- Carries the two bearings of one track wheel. It doesn't turn.
- Datum: the wheel's middle plane.
- Bearings: 6203, bore 17; each lies from 8 to 20 mm either side of the datum.
- Spacers: bore 17.25, from each bearing out to 37 mm.
- Cheeks: 4 mm thick, inner faces about 37.25 mm from the datum.
- An M12 bolt runs through everything and clamps it with 40 kN. The clamp must reach the bearings' inner rings.
- Worst load: 1,050 N radial, together with a tilting moment of 79 N m from a side load at the rim.
- Mud and water; crews may take it apart by hand.
- 2,400 a year, for six wheels a machine.

The bolt has to pass through, so the axle is a tube with a 12.5 mm bore. The two seats are 16.99 mm, an easy slide for the bearings. Both are turned in one chucking, so that they run true to each other.

Between them stands a collar 22 mm across and 16 mm long, which the inner rings are clamped against. Its shoulders offer 131 mm²: 40,000 / 131 = 305 MPa, which drawn C45 carries.

The axle is 73 mm long, 0.5 mm short of the clamped stack at each end. If it reached the cheeks, the bolt would clamp the axle and leave the rings loose.

At a bearing's middle, weight and side load add up to 39 N m. The tube's 340 mm³ there gives 115 MPa, without counting the bolt inside.

The model, in build123d:

```python
"""Axle."""

from math import acos, sin, tan
from build123d import *

WHEEL_HUB = (58, 40)
BEARING = (17, 40, 12)
WHEEL_STACK = 74
M12_HOLE = 12.5


def outline(corners):
    """A face through corners (x, y) or (x, y, radius); ("via", x, y) between two corners bends that side into an arc."""
    spots = []
    for before, corner, after in zip(corners[-1:] + corners[:-1], corners, corners[1:] + corners[:1]):
        if corner[0] == "via":
            spots.append((Vector(corner[1:]), True))
        elif len(corner) == 2:
            spots.append((Vector(corner), False))
        else:
            at, radius = Vector(corner[:2]), corner[2]
            back, on = (Vector(before[:2]) - at).normalized(), (Vector(after[:2]) - at).normalized()
            half = acos(back.dot(on)) / 2
            crown = at + (back + on).normalized() * (radius / sin(half) - radius)
            spots += [(at + back * (radius / tan(half)), False), (crown, True), (at + on * (radius / tan(half)), False)]
    edges = []
    for (a, a_via), (b, b_via), (c, _) in zip(spots, spots[1:] + spots[:1], spots[2:] + spots[:2]):
        if not a_via and (b - a).length > 1e-6:
            edges.append(Edge.make_three_point_arc(a, b, c) if b_via else Edge.make_line(a, b))
    face = Face(Wire(edges))
    return face if face.normal_at().Z > 0 else -face


def turned(corners):
    """A solid of revolution about z, from corners (r, z)."""
    return Solid.revolve(Plane.XZ * outline(corners), 360, Axis.Z)


AXLE_HALF, AXLE_COLLAR, AXLE_D = WHEEL_STACK / 2 - 0.5, (22, WHEEL_HUB[1] / 2 - BEARING[2]), BEARING[0] - 0.01

side = [(M12_HOLE / 2, AXLE_HALF), (AXLE_D / 2 - 0.5, AXLE_HALF), (AXLE_D / 2, AXLE_HALF - 0.5), (AXLE_D / 2, AXLE_COLLAR[1]), (AXLE_COLLAR[0] / 2, AXLE_COLLAR[1])]
with BuildPart() as axle:
    add(turned(side + [(r, -z) for r, z in side[::-1]]))

result = axle.part
```
